Each folding arm of the drone has its wiring running through the hinge: two 5.5 mm power leads and one 3.5 mm control lead, which together lie inside a 23 mm circle. They pass a 32 mm bore in the arm's aluminium end fitting. Measured from the floor of the arm's socket, the bore runs back 32 mm to a fixed wall on the frame. The open arm rises outward at 2° from square to that wall. From 10 mm onward the bore is broken by a pocket 30 mm wide and 68 mm high with milled edges.

The arm tube, 47.6 mm inside, butts on the same socket floor. Design the part that protects the leads here. The arm swings through 90° each time the machine is folded, and the leads flex at both mouths. Spray and vibration are normal. We need 120 a year.

The leads must not touch the bore's mouths or the pocket's edges, so a bush has to bridge the whole passage. I make it 31 mm long from the socket floor, which leaves 1 mm to the fixed wall on the axis. The arm's 2° tilt brings the bush's top edge 0.55 mm nearer, so 0.45 mm is left there, and it still clears.

Its bore is 25 mm, 2 mm more than the bundle. The outside is 31.8 mm, which leaves 0.2 mm in the 32 mm bore for adhesive. That gives a wall of 3.4 mm, enough for a 2.5 mm radius at both mouths, where the leads bend as the arm folds.

A flange 35 mm across and 1.5 mm thick rests on the socket floor. It sets the depth, stops the bush from sliding toward the frame, and lies well inside the arm tube.

Sintered PA12 is tough, insulates, and comes out with the rounded mouths already formed.

CAD program (build123d, mm):

```python
"""Knuckle liner."""

from build123d import *

ADD = Mode.ADD
BOND = 0.2
LUG_R = 12
LEAD_BORE = 32
LINER_BORE = 25
LINER_FLANGE = (35, 1.5)
SOCKET_FLOOR = 20


def outline(corners):
    """A polygon; a corner is (u, v) or (u, v, radius)."""
    with BuildSketch() as sketch:
        Polygon(*[c[:2] for c in corners], align=None)
        for c in corners:
            if len(c) > 2 and c[2]:
                fillet(sketch.vertices().sort_by_distance((*c[:2], 0))[0], c[2])
    return sketch.sketch


def turned(profile, place=Plane.XY, mode=ADD):
    """Revolves (radius, z) corners about the z axis of a plane."""
    section = Plane(place.origin, x_dir=place.x_dir, z_dir=-place.y_dir) * outline(profile)
    revolve(section, Axis(place.origin, place.z_dir), mode=mode)


length = SOCKET_FLOOR + LUG_R - 1

bore, seat, (flange, thick) = LINER_BORE / 2, (LEAD_BORE - BOND) / 2, LINER_FLANGE
with BuildPart() as part:
    turned([(bore, -thick, 2.5), (flange / 2, -thick), (flange / 2, 0), (seat, 0), (seat, length), (bore, length, 2.5)])

result = part.part
```
